- One of two boots on which a still wooden figure stands, loose, on a stool.
- Datum: the axis of a 12 mm dowel that comes down from the leg and reaches 15 mm below its end.
- The leg's end is flat, 34 × 40 mm, centred 8 mm behind the dowel.
- The two dowels are 60 mm apart, and left and right boots should be the same piece.
- The rest of the figure weighs about 1.1 kg; its centre of mass is 215 mm above the boots and 8 mm behind the dowels.
- It must stay up if the stool tilts by 10° in any direction.
- Visible, and handled at fairs.
- Two a year.

Stability sets the length. With boots the centre of mass is about 190 mm above the stool. To stand at a 10° tilt it needs 190 × tan 10° = 34 mm of sole behind it. A 125 mm boot, centred on the dowel lengthwise, leaves 62.5 − 8 = 54.5 mm, good for about 16°. It also looks suitably heavy under a cartoon figure.

Beech helps here: a block of 66 × 125 × 32 mm weighs nearly 190 g and keeps the weight low. It is sawn, drilled and varnished.

The hole lies 6 mm off the middle of the width, toward the other boot. The pair then stands wide, with a 6 mm gap between. I drill it right through at 12.1 mm, so the same piece turned over serves the other leg.

The part in build123d (millimetres):

```python
"""Boot. The origin is the middle of the block; the dowel's axis is at x = -6, toward the other boot."""

from build123d import *

UNDER = (Align.CENTER, Align.CENTER, Align.MAX)
GLUE = 0.1
BOOT_W, BOOT_L, BOOT_H, BOOT_X, BOOT_Y = 66, 125, 32, 36, -8
LEG_X = 30
LEG_PIPE_D = 12
LEG_BORE_Y = -8
LEG_BORE = LEG_PIPE_D + GLUE


def drill(places, d, depth, sink=0):
    """Holes down the -z of each place; sink is the diameter of a 90 degree countersink."""
    with Locations(*places):
        Cylinder(d / 2, depth, align=UNDER, mode=Mode.SUBTRACT)
        if sink:
            Cone(d / 2, sink / 2, (sink - d) / 2, align=UNDER, mode=Mode.SUBTRACT)


with BuildPart() as boot:
    Box(BOOT_W, BOOT_L, BOOT_H)
    drill([Pos(LEG_X - BOOT_X, LEG_BORE_Y - BOOT_Y, BOOT_H / 2)], LEG_BORE, BOOT_H)

result = boot.part
```
